High on the sloping front of a robot's stainless cover, a lidar hangs upside down behind a forward camera, and one part must hold and shelter both, 20 a year. From the lidar's axis and its mounting face, the lidar has a 60 mm square base 45 mm deep, with M4 threads on a 44 mm square, and below that its window reaches down to 90 mm and must see forward and to the sides; the camera's front face is 75 mm ahead, with its 13 mm lens 24 mm down and M4 threads 16 mm to each side. The cover's surface slopes at 40 degrees and meets the level of the mounting face 163 mm behind the axis; the units weigh 170 and 70 g, and rain and branches will hit them.

The lidar needs a roof to hang from and the camera an upright wall, so I fold one blank of 1.5 mm stainless into a roof, a front wall and two cheeks. It is welded to the cover's slope, in the same metal, and passivated with it. The roof's rear edge is cut square, and its underside comes within 0.1 mm of the slope, measured square to it. If the roof ended where the cheeks' bends begin, 2 mm lower on the slope, it would stop 2.4 mm short and leave a gap of 1.5 mm, too wide for a sound weld in 1.5 mm sheet.

The inside is 104 mm wide, which leaves 22 mm beside the lidar's base for fingers and leads. The front wall ends 47 mm below the roof, and the cheeks no lower. That is 2 mm past the top of the lidar's window, so nearly all of the window looks out underneath. The cheeks are deepest at the slope, where they stiffen the overhang, and taper to 16 mm at the front. The front wall is 10 mm narrower than the roof's inside, so the corners stay open and need no weld. It has a 14 mm hole for the lens, and all six screw holes are 4.5 mm.

The part in CadQuery (millimetres):

```python
"""Visor. A roof over camera and lidar, with two cheeks that taper from the cover's front slope.
It is drawn in the robot's frame, with the front toward -x and z up from the ground: the lidar's axis is at x = -640, y = 0, and its mounting face at z = 1086."""

import math
import cadquery as cq

SKIN_T = 1.5
SKIN_R = 2
NOSE_X = -766
EAVE_Z = 840
ROOF_Z = 1090
ROOF_X = (-470, -230)
VISOR_X, VISOR_Y, VISOR_Z, VISOR_H, VISOR_TIP = -715, 52, 1086, 47, 16
LIDAR_X, LIDAR_SCREW, CAMERA_Z, CAMERA_SCREW_Y, LENS_HOLE = -640, 22, 1062, 16, 14
SLOPE = math.atan2(ROOF_Z - EAVE_Z, ROOF_X[0] - NOSE_X)
CLEAR = {3: 3.4, 4: 4.5, 5: 5.5, 6: 6.6, 8: 9, 10: 11, 12: 13.5}


def on_slope(z, y=0):
    """A point on the inside of the cover's front slope."""
    return cq.Vector(NOSE_X + (z - EAVE_Z) / math.tan(SLOPE), y, z)


def block(x0, x1, y, z0, z1):
    """A box from x0 to x1 and z0 to z1, with its sides at -y and y."""
    return cq.Workplane("XY", origin=(x0, 0, z0)).box(x1 - x0, 2 * y, z1 - z0, centered=(False, True, False))


low, top, gap = VISOR_Z - VISOR_H, VISOR_Z - 0.1, 5  # the roof ends where the slope reaches top, just under the roof's underside, so that the weld has no gap to fill
root = lambda z: on_slope(z).x - SKIN_T / math.sin(SLOPE)

# roof and cheeks
inside = block(VISOR_X + gap, root(top), VISOR_Y, low, VISOR_Z).edges("|X and >Z").fillet(SKIN_R)
roof = (
    block(VISOR_X + gap, root(top), VISOR_Y + SKIN_T, low, VISOR_Z + SKIN_T)
    .edges("|X and >Z").fillet(SKIN_R + SKIN_T)
    .cut(inside)
)
behind = (
    cq.Workplane("XZ")
    .polyline([(root(top), top), (root(low), low), (root(top), low)]).close()
    .extrude(2 * VISOR_Y, both=True)
)
below = (
    cq.Workplane("XZ")
    .polyline([(VISOR_X + gap, VISOR_Z - VISOR_TIP), (VISOR_X + gap, low), (root(low) - 10, low)]).close()
    .extrude(2 * VISOR_Y, both=True)
)
roof = roof.cut(behind).cut(below)

# front plate, bent back into the roof
inside = block(VISOR_X, VISOR_X + 2 * gap, VISOR_Y - gap, low, VISOR_Z).edges("|Y and <X and >Z").fillet(SKIN_R)
front = (
    block(VISOR_X - SKIN_T, VISOR_X + 2 * gap, VISOR_Y - gap, low, VISOR_Z + SKIN_T)
    .edges("|Y and <X and >Z").fillet(SKIN_R + SKIN_T)
    .cut(inside)
)

# camera and lidar holes
visor = (
    roof.union(front)
    .copyWorkplane(cq.Workplane("YZ", origin=(VISOR_X, 0, CAMERA_Z)))
    .pushPoints([(0, 0)])
    .hole(LENS_HOLE, SKIN_T)
    .copyWorkplane(cq.Workplane("YZ", origin=(VISOR_X, 0, CAMERA_Z)))
    .pushPoints([(-CAMERA_SCREW_Y, 0), (CAMERA_SCREW_Y, 0)])
    .hole(CLEAR[4], SKIN_T)
    .copyWorkplane(cq.Workplane("XY", origin=(LIDAR_X, 0, VISOR_Z + SKIN_T)))
    .rarray(2 * LIDAR_SCREW, 2 * LIDAR_SCREW, 2, 2)
    .hole(CLEAR[4], SKIN_T)
)

result = visor
```
